Each front boom of the drone is a thin plastic shell round a square carbon tube. The shell's upper and lower halves meet along both sides, and they need backing there and support from the tube. One part should fit left and right: 120 a year.

- Distances forward from the rotors' middle: a leg fitting ends at 294, the motor's seat ends at 561, the boom's mouth is at 572, and a plate in the mouth reaches back to 568.
- Shell: 44 mm wide and 38 mm high up to 420, then widening to 58 mm at 545. Skins 0.7 mm; seam at height 212, top at 224, bottom at 186.
- Tube: 20 mm square, axis at height 199, rolled 3° outward, so opposite ways on the two sides.
- An 8 mm motor lead lies above the tube, centred at about 215.7.

In the sun the shell grows up to 2 mm more than the tube and must be free to do so. The part must also keep the shell from rattling or sagging.

The part has to follow a widening shell on the outside and a square tube inside. Sintered PA12 makes that in one piece, 270 mm long, from 297 to 567.

Two strips, 0.9 mm thick and 10.5 mm high, run behind the seams. They lie 0.9 mm under the outer surface, which leaves 0.2 mm for filled epoxy behind the skin. A 2 mm bar ties their front ends, so that they don't spread before the shell closes.

Two formers, 2.5 mm thick, stand at 299 and 415. Their openings are 20.3 mm square, cut at both +3° and -3°, so one part fits either boom. They aren't glued to the tube: the shell follows its bending but slides along it as it warms. But this leaves 0.15 mm of play on each side of the tube, in which the bare formers would let the shell rattle. Felt takes it up. On each face of the tube the second cut leaves a wedge that opens to 1 mm: a strip of 1.5 mm felt, 5 mm wide, is pressed into each wedge and glued to the former, not to the tube. That makes eight strips a liner. Even at the wedge's wide end the felt is squeezed by 0.5 mm, so it still presses when the tube moves through its 0.15 mm. The strips go in on the bench, with the liner on its tube: the wedges lie the other way round on the other boom, and once the boom is in its shell, those under the tube are out of reach.

A 22 x 9 mm window above the tube passes the 8 mm lead. Two smaller slots flank the tube.

The part in CadQuery (millimetres):

```python
"""Front boom liner. Forward is -y, with y = 0 at the rotors' middle; x = 0 is the boom's middle, and z is the height."""

import math
import cadquery as cq

LEFT, RIGHT = 1, -1
SIDES = (LEFT, RIGHT)
WALL = 0.7
LAP_WALL = 0.9
LAP_BOND = 0.2
LAP_DEPTH = WALL + LAP_BOND
WING_Z = 212
BOOM_HALF = 22
BOOM = [
    (-590, 27, 223, 185),
    (-545, 29, 224, 183),
    (-490, 26, 224, 184),
    (-420, BOOM_HALF, 224, 186),
    (420, BOOM_HALF, 224, 186),
    (470, 25, 227, 186),
    (520, 30, 236, 186),
    (555, 28, 236, 189),
    (595, 20, 228, 196),
    (620, 11, 220, 203),
    (628, 4, 216, 208),
]
BOOM_FULLNESS = (2.5, 3)  # above and below the wing plane
CAP_Y = -572
MOTOR_TILT = 3
TUBE_SIDE = 20
TUBE_CORNER = 2
TUBE_Z = 199
LINER_SPAN, LINER_FORMERS, LINER_FORMER = (297, 567), 415, 2.5  # distances from the rotors' middle
BOOM_STRIP_Z = (206, 216.5)
LEG_Y = -262


def cos(angle):
    return math.cos(math.radians(angle))


def sin(angle):
    return math.sin(math.radians(angle))


def spaced(first, last, count):
    return [first + (last - first) * k / (count - 1) for k in range(count)]


def faired(rows, keys, at):
    """The row at a place between the given ones, on curves that never overshoot them."""
    rates = [[(v - u) / (q - p) for u, v in zip(a, b)] for a, b, p, q in zip(rows, rows[1:], keys, keys[1:])]
    slopes = [rates[0], *([2 * p * q / (p + q) if p * q > 0 else 0 for p, q in zip(a, b)] for a, b in zip(rates, rates[1:])), rates[-1]]
    k = min(max(sum(key <= at for key in keys) - 1, 0), len(rows) - 2)
    h = keys[k + 1] - keys[k]
    t = (at - keys[k]) / h
    return [(1 + 2 * t) * (1 - t) ** 2 * a + t * (1 - t) ** 2 * h * p + t * t * (3 - 2 * t) * b + t * t * (t - 1) * h * q
            for a, b, p, q in zip(rows[k], rows[k + 1], slopes[k], slopes[k + 1])]


def inset(outline, at, depth):
    """The points of outline(at), moved within their plane until they lie depth under the surface."""
    step = 0.05
    points, before, after = ([cq.Vector(*p) for p in outline(at + k * step)] for k in (0, -1, 1))
    moved = []
    for k, point in enumerate(points):
        way = (point - points[k - 1]).normalized() + (points[(k + 1) % len(points)] - point).normalized()
        inward = cq.Vector(-way.y, way.x, 0).normalized()
        slope = (after[k] - before[k]).dot(inward) / (2 * step)
        moved.append(point + inward * (depth * math.hypot(1, slope)))
    return moved


def ring_turns(count):
    return spaced(-90, 270, count + 1)[:-1]


def boom_outline(y):
    _, half, top, bottom = faired(BOOM, [row[0] for row in BOOM], y)
    points = []
    for turn in ring_turns(24):
        power, height = (BOOM_FULLNESS[0], top - WING_Z) if sin(turn) > 0 else (BOOM_FULLNESS[1], WING_Z - bottom)
        reach = (abs(cos(turn)) ** power + abs(sin(turn)) ** power) ** (-1 / power)
        points.append((half * reach * cos(turn), WING_Z + height * reach * sin(turn)))
    return points


def boom_ring(y, depth):
    """A smooth ring across the boom at y."""
    points = [cq.Vector(p.x, y, p.y) for p in inset(boom_outline, y, depth)]
    curve = cq.Edge.makeSpline(points, periodic=True, parameters=list(range(len(points) + 1)))
    return cq.Wire.assembleEdges([curve])


def boom_body(depth=0):
    """The boom's nose and its straight middle."""
    front, rear = BOOM[3][0], BOOM[4][0]
    straight = cq.Solid.extrudeLinear(cq.Face.makeFromWires(boom_ring(front, depth)), cq.Vector(0, rear - front, 0))
    nose = cq.Solid.makeLoft([boom_ring(y, depth) for y in spaced(CAP_Y - 8 + depth, front, 8)])
    return cq.Workplane(obj=straight.fuse(nose, glue=True))


def boom_strips(first, last):
    """The strips behind both side seams of the boom."""
    low, high = BOOM_STRIP_Z
    return (
        cq.Workplane("XY", origin=(0, first, low))
        .box(4 * BOOM_HALF, last - first, high - low, centered=(True, False, False))
        .intersect(boom_body(LAP_DEPTH))
        .cut(boom_body(LAP_DEPTH + LAP_WALL))
    )


def liner_former():
    """It slides on the tube of either side, so that the shell follows the tube's bending and is free to grow in the sun."""
    outline = [(p.x, p.y - TUBE_Z) for p in inset(boom_outline, LEG_Y, LAP_DEPTH)]
    former = (
        cq.Workplane("XY", origin=(0, 0, -LINER_FORMER / 2))
        .spline(outline, periodic=True, parameters=list(range(len(outline) + 1)), makeWire=True)
        .pushPoints([(side * 15.8, 5) for side in SIDES])
        .slot2D(17, 6, 90)
        .extrude(LINER_FORMER)
    )
    tube = (
        cq.Workplane("XY")
        .box(TUBE_SIDE + 0.3, TUBE_SIDE + 0.3, 2 * LINER_FORMER)
        .edges("|Z")
        .fillet(TUBE_CORNER)
    )
    for side in SIDES:
        # felt in the wedges that the other side's cut leaves takes up the play
        former = former.cut(tube.rotate((0, 0, 0), (0, 0, 1), side * MOTOR_TILT))
    window = cq.Workplane("XY").box(22, 9, 2 * LINER_FORMER).edges("|Z").fillet(3)
    return former.cut(window.translate((0, 16.8, 0)))


near, far = LINER_SPAN
bar_at_tip = (
    cq.Workplane("XY", origin=(0, -(far - 2), BOOM_STRIP_Z[0] + 1.5))
    .box(4 * BOOM_HALF, 2, 2)
    .intersect(boom_body(LAP_DEPTH + LAP_WALL / 2))
)
former = liner_former().rotate((0, 0, 0), (1, 0, 0), 90)

liner = boom_strips(-far, -near).union(bar_at_tip)
for y in (near + 2, LINER_FORMERS):
    liner = liner.union(former.translate((0, -y, TUBE_Z)))

result = liner
```
